A vacuum pump's exhaust leaves its finned base sideways and must end in a KF 25 flange: 40 mm across, rim 3 mm, back at 15°, recess 26.2 x 2.5 mm. The part stands on a flat with a 25 mm bore, ringed by an O-ring groove out to 31.6 mm, and four M4 threads, 8.5 mm deep, on a 34 mm square. That flat lies 18 mm deep in a pocket between the fins, 44 mm wide with 5 mm corner radii.

A standard clamp has to close round the flange outside the fins, and screw heads must be within reach of a straight key. The inside is at 1 mbar or less, with a hose hanging on it; make 400 a year.

The stub is 6061-T6, turned from bar in one piece, so there is no weld to leak. Only its pad is milled square and drilled.

The pad is 42 mm square, 1 mm clear of the pocket on each side, with corners turned to 57 mm diameter so that they pass the pocket's radii. It is 18 mm thick and fills the pocket to the fins' rim. That puts the screw heads in the open, and M4 x 25 screws reach 7 mm into the threads.

A lip of 24.9 mm, 4 mm long, enters the bore and centres the stub. The pipe is 28 mm outside and 21 mm inside, a 3.5 mm wall for the hose's pull. The flange's face stands 38 mm from the flat, which makes the stub 42 mm long overall with its lip, and the flange's back begins 33.4 mm from the flat. That leaves 11 mm between it and the screw heads for the clamp.

CAD program (build123d, mm):

```python
"""Foreline stub."""

import math
from build123d import *

SLIP = 0.1
CLEAR = {2.5: 2.7, 3: 3.4, 4: 4.5, 5: 5.5}
PORT_D = 25
PORT_GRID = 34
PAD = 42
PAD_T = 18
PAD_CORNERS = 57
STUB_L, STUB_D, STUB_BORE, STUB_LIP = 38, 28, 21, 4
KF_D, KF_RIM, KF_TAPER, KF_RECESS, KF_DEPTH = 40, 3, 15, 26.2, 2.5  # KF 25, ISO 2861


def turned(*corners):
    """A body of revolution about z, through corners (diameter, height)."""
    with BuildPart() as body:
        with BuildSketch(Plane.XZ):
            Polygon(*[(d / 2, z) for d, z in corners], align=None)
        revolve(axis=Axis.Z)
    return body.part


def square(side):
    return GridLocations(side, side, 2, 2)


lip, rim = PORT_D - SLIP, STUB_L - KF_RIM
back = rim - (KF_D - STUB_D) / 2 * math.tan(math.radians(KF_TAPER))
with BuildPart() as stub:
    add(turned((STUB_BORE, -STUB_LIP), (lip, -STUB_LIP), (lip, 0), (PAD_CORNERS, 0), (PAD_CORNERS, PAD_T),
               (STUB_D, PAD_T), (STUB_D, back), (KF_D, rim), (KF_D, STUB_L), (KF_RECESS, STUB_L),
               (KF_RECESS, STUB_L - KF_DEPTH), (STUB_BORE, STUB_L - KF_DEPTH)))
    Box(PAD, PAD, 3 * STUB_L, mode=Mode.INTERSECT)
    with square(PORT_GRID):
        Hole(CLEAR[4] / 2)

result = stub.part
```
